This skin closes the rear of a dummy's chest and gives clothing an adult's shape to hang on. Datum: the middle of the shoulder axis; X sideways, Y rearward, Z up.

- It meets the front skin in the plane Y 0.
- Fixing points on the frame: M4 threads in side faces at X ±123, Y 52, Z −105; and M4 threads in rear faces at X ±118, Y 63.5, Z 12.
- The arms hinge at X ±203 and swing 40° back and 60° forward.
- The neck, 92 mm across, turns inside the collar.
- The skin below ends at Z −127, where it is 286 wide and reaches Y 97. Its edge must be covered.
- Width over the shoulders: 420 to 500 mm.
- It must come off for service, and carries only clothing. Ten a year.

A double-curved skin with posts inside suits laser sintering in PA12; ten a year do not justify a mould. The wall is 3 mm. At 460 mm over the shoulders, it is built on its side, across the diagonal of the printer's room.

Four screws hold it. Posts of 14 mm reach from the wall to the frame, so that tightening a screw does not bend the skin. Wells of 9 mm sink the heads out of the clothing's way.

The collar is 105 across, which leaves 6.5 mm all round the neck. The hem lies at Z −138 and covers the lower skin's edge by 11 mm. The armholes are cut in a curve under the shoulder, and an oval cut from the side blunts their lower edges, which would otherwise run out too thin to sinter.

Part of the collar's edge still runs out thin where the opening cuts the wall aslant. It carries no load, and blasting rounds it.

CAD program (FreeCAD, mm):

```python
"""Back. Its heights count from the hip axis, 475 below the middle of the shoulder axis; the finished piece is turned 40 degrees about Z, to lie across the diagonal of the printer's room."""

import FreeCAD as App
import Part
from FreeCAD import Vector
import math

SHOULDER_X = 203
LEFT, RIGHT = 1, -1
WALL = 3
SEAM = 0.4  # between the front and rear halves of a shell
CHEST_ROWS = ((275, 147, -119, 102, 2.8), (300, 149, -128, 104, 2.8), (335, 152, -134, 107, 2.8), (390, 164, -133, 111, 2.6), (450, 181, -122, 113, 2.6), (490, 199, -108, 107, 2.6), (515, 221, -96, 98, 2.6),
              (530, 230, -86, 90, 2.6), (547, 223, -73, 78, 2.6), (560, 198, -61, 66, 2.6), (566, 152, -56, 60, 2.5), (570, 106, -54, 56, 2.3), (579, 68, -51, 52, 2), (590, 45, -43, 43, 2))
BACK_HEM = 337
ARMHOLE = ((166, 380), (168, 440), (176, 484), (200, 508), (240, 517))
ARMPIT_AT, ARMPIT_RADII = (-2, 464), (62, 50)  # an oval, seen from the side, blunts the armhole's lower edge
COLLAR_D, COLLAR_DIP = 105, 552
CLEAR_4 = 4.5
SHELL_POST = 14
WELL = 9
WELL_FLOOR = 6
RAIL_X = 118
RAIL_Y = 52
RAIL_T = 10
RAIL_W = 16
CHEST_SCREW_Z = 370
BACK_SCREW_Z = 487


def running(steps):
    """The distance run at the start and after each step."""
    run = [0]
    for step in steps:
        run.append(run[-1] + step)
    return run


def faired(rows, count=240):
    """Rows at fine steps, on curves that pass through the given ones without overshooting them."""
    steps = [math.hypot(b[0] - a[0], max(abs(v - u) for u, v in zip(a[1:5], b[1:5]))) for a, b in zip(rows, rows[1:])]
    rates = [[(v - u) / h for u, v in zip(a, b)] for a, b, h in zip(rows, rows[1:], steps)]
    slopes = [rates[0], *([2 * p * q / (p + q) if p * q > 0 else 0 for p, q in zip(a, b)] for a, b in zip(rates, rates[1:])), rates[-1]]
    run, fine = running(steps), []
    for i in range(count + 1):
        s = run[-1] * i / count
        k = min(sum(r <= s for r in run), len(steps)) - 1
        h, t = steps[k], (s - run[k]) / steps[k]
        fine.append([(1 + 2 * t) * (1 - t) ** 2 * a + t * (1 - t) ** 2 * h * p + t * t * (3 - 2 * t) * b + t * t * (t - 1) * h * q
                     for a, b, p, q in zip(rows[k], rows[k + 1], slopes[k], slopes[k + 1])])
    return fine


def hollowed(fine, wall):
    """The rows of the room inside a wall. It runs out past both open ends."""
    room = []
    for row in fine:
        near = [(other, math.sqrt(wall**2 - (other[0] - row[0]) ** 2)) for other in fine if abs(other[0] - row[0]) < wall]
        room.append([row[0], *(way * max(way * other[k] + thick for other, thick in near) for k, way in ((1, 1), (2, -1), (3, 1), (4, -1))), *row[5:]])
    room[0][0] -= 1
    room[-1][0] += 1
    return room


def evenly(points, count, gap):
    """So many points at even steps along a run of points."""
    run = running(gap(a, b) for a, b in zip(points, points[1:]))
    for i in range(count):
        s = run[-1] * i / (count - 1)
        k = min(sum(r <= s for r in run), len(points) - 1) - 1
        yield [u + (v - u) * (s - run[k]) / (run[k + 1] - run[k]) for u, v in zip(points[k], points[k + 1])]


def section(z, x0, x1, y0, y1, fullness, mid, knots=6):
    """A closed outline at height z that is widest at y = mid: an ellipse at fullness 2."""
    points = []
    for quarter in range(4):
        turns = [(quarter + k / 60) * math.pi / 2 for k in range(61)]
        arc = [((x0 + x1) / 2 + (x1 - x0) / 2 * math.copysign(abs(math.cos(t)) ** (2 / fullness), math.cos(t)),
                mid + ((y1 if quarter < 2 else y0) - mid) * abs(math.sin(t)) ** (2 / fullness), z) for t in turns]
        points += list(evenly(arc, knots + 1, math.dist))[:-1]
    points = points[knots + 2:] + points[:knots + 2]
    curve = Part.BSplineCurve()
    curve.interpolate(Points=[Vector(*p) for p in points], PeriodicFlag=True, Parameters=[float(i) for i in range(len(points) + 1)])
    return Part.Wire([curve.toShape()])


def skin(rows, wall=0, sections=40):
    """The smooth solid through a table of rows, or with wall, the room inside it."""
    fine = faired([(r[0], -r[1], *r[1:], 0) for r in rows])
    fine = hollowed(fine, wall) if wall else fine
    stations = evenly(fine, sections, lambda a, b: math.hypot(b[0] - a[0], max(abs(v - u) for u, v in zip(a[1:5], b[1:5]))))
    return Part.makeLoft([section(*row) for row in stations], True, False, False, 8)


FAR = 300


def rod(start, end, d):
    """A round bar from point to point."""
    along = end - start
    return Part.makeCylinder(d / 2, along.Length, start, along)


def armhole(side):
    """All between the armhole's edge, as the front sees it, and a level below it."""
    line = [Vector(side * x, -FAR, z) for x, z in ARMHOLE]
    curve = Part.BSplineCurve()
    curve.interpolate(line)
    ends = Part.makePolygon([line[-1], Vector(line[-1].x, -FAR, FAR), Vector(line[0].x, -FAR, FAR), line[0]])
    return Part.Face(Part.Wire([curve.toShape()] + ends.Edges)).extrude(Vector(0, 2 * FAR, 0))


THORAX_LIE = 40

RAIL_FACE = RAIL_X + RAIL_T / 2
BACK_SEAT_Y = RAIL_Y + RAIL_W / 2 + 3.5 + WELL_FLOOR

# the seats of the screws, the way each faces, and the floor under its head
SCREWS = []
for side in (LEFT, RIGHT):
    SCREWS.append((Vector(side * (RAIL_FACE + 3), RAIL_Y, CHEST_SCREW_Z), Vector(side, 0, 0), 3))
    SCREWS.append((Vector(side * RAIL_X, BACK_SEAT_Y, BACK_SCREW_Z), Vector(0, 1, 0), WELL_FLOOR))

# the shell's room, less the posts that reach from the wall to the frame
room = skin(CHEST_ROWS, WALL)
for seat, way, floor in SCREWS:
    room = room.cut(rod(seat - way * floor, seat + way * (FAR / 2), SHELL_POST))

back = skin(CHEST_ROWS).cut(room)

# a counterbore from outside down to each screw's seat, and the hole on through its floor
for seat, way, floor in SCREWS:
    back = back.cut(rod(seat, seat + way * (FAR / 2), WELL))
    back = back.cut(rod(seat, seat - way * (WELL_FLOOR + 3), CLEAR_4))

back = back.cut(rod(Vector(0, 0, COLLAR_DIP - 10), Vector(0, 0, 2 * FAR), COLLAR_D))

for side in (LEFT, RIGHT):
    back = back.cut(armhole(side))

y, z = ARMPIT_AT
oval = Part.Ellipse(Vector(-SHOULDER_X, y + ARMPIT_RADII[0], z), Vector(-SHOULDER_X, y, z + ARMPIT_RADII[1]), Vector(-SHOULDER_X, y, z))
armpit = Part.Face(Part.Wire([oval.toShape()])).extrude(Vector(2 * SHOULDER_X, 0, 0))
back = back.cut(armpit)

# the rear half, above the hem
back = back.common(Part.makeBox(2 * FAR, FAR, FAR, Vector(-FAR, SEAM / 2, BACK_HEM)))

result = back.rotated(Vector(0, 0, 0), Vector(0, 0, 1), THORAX_LIE)
Part.show(result)
```
